Three brackets sit on the forearm tube of a lunar arm, each as one half of a clamp. Design the plain half that closes them, the same for all three.

- Tube: 30 mm outside, 1 mm wall.
- Brackets: 18 to 24 mm wide, with M3 threads 21.5 mm to either side of the tube's axis. Their faces stand 0.5 mm beyond the axis; leave a 1 mm gap.
- Screws: M3 x 10, which need 4 mm of thread in the bracket.
- Cables run along the tube over this piece. Lift them by no more than 3 mm.
- Pins in the brackets stop sliding and turning, so this piece only has to press.
- Launch vibration of 0.04 g²/Hz; -100 to 60 °C.
- Six a year.

The cables make this a thin piece: a half ring with a 2 mm wall, which lifts them by just that. It needs no more, as the brackets' pins take sliding and turning.

A flat ear on each side carries a 3.4 mm hole, 21.5 mm out. The ears are 4.5 mm thick. With the 1 mm gap, a 10 mm screw then has 4.5 mm left for the bracket's thread. The gap stays open when the screws are tight, so their force goes into the tube and not into the other half.

Tightening bends each ear where it leaves the ring, and a 2.6 mm radius there avoids a sharp corner.

12 mm of width is enough to press evenly and is lighter than matching the brackets. But for two rounded edges the profile is constant, so it is milled from 7075-T6 plate in one outline, and the two holes are drilled.

The cables bend over the ring's two curved outer edges. Sharp edges would chafe the cables in the launch vibration, so both are rounded to 0.5 mm. The rounding runs on along the tops of the ears, so that the cutter follows the outline without a stop.

The part in build123d (millimetres):

```python
"""Clamp cap."""

from functools import cache
from math import hypot
from build123d import *

CLEAR = {2: 2.4, 2.5: 2.9, 3: 3.4, 4: 4.5, 5: 5.5}
TUBE_D = 30
CLAMP_D, CLAMP_GAP, CLAMP_EAR, CLAMP_SCREW, CLAMP_END, CLAMP_WIDTH, CLAMP_FILLET = 34, 1, 4.5, 21.5, 25.5, 12, 2.6
CABLE_EDGE = 0.5  # radius of the edges that the cables bend over
DOWN = (Align.CENTER, Align.CENTER, Align.MAX)


def frame(origin, x, z):
    return Plane(origin, x, z).location


@cache
def bored(d, depth, lead_in=0):
    """The room of a plain hole that goes down from z = 0."""
    with BuildPart() as room:
        Cylinder(d / 2, depth, align=DOWN)
        if lead_in:
            Cone(d / 2, d / 2 + lead_in, lead_in, align=DOWN)
    return room.part


def clamp_profile(*blocks):
    """Half a ring with two ears, and blocks (x0, x1, y0, y1) on it."""
    with BuildSketch() as profile:
        Circle(CLAMP_D / 2)
        for x0, x1, y0, y1 in ((-CLAMP_END, CLAMP_END, 0, CLAMP_GAP / 2 + CLAMP_EAR), *blocks):
            with Locations((x0, y0)):
                Rectangle(x1 - x0, y1 - y0, align=Align.MIN)
        with Locations((0, CLAMP_GAP / 2)):
            Rectangle(4 * CLAMP_D, CLAMP_D, align=(Align.CENTER, Align.MAX), mode=Mode.SUBTRACT)
        fillet([v for v in profile.vertices() if abs(hypot(v.X, v.Y) - CLAMP_D / 2) < 1e-3 and abs(v.X) > 1], CLAMP_FILLET)
        Circle(TUBE_D / 2, mode=Mode.SUBTRACT)
    return profile.sketch


CLAMP_SCREWS = [frame((side * CLAMP_SCREW, CLAMP_GAP / 2, 0), (1, 0, 0), (0, -1, 0)) for side in (1, -1)]  # on the split, facing the other half

with BuildPart() as cap:
    extrude(clamp_profile(), CLAMP_WIDTH / 2, both=True)
    fillet(cap.edges().group_by(Axis.Y)[-1], CABLE_EDGE)  # the ring's outer edges, and on along the ears
    with Locations(CLAMP_SCREWS):
        add(bored(CLEAR[3], CLAMP_D / 2), mode=Mode.SUBTRACT)

result = cap.part
```
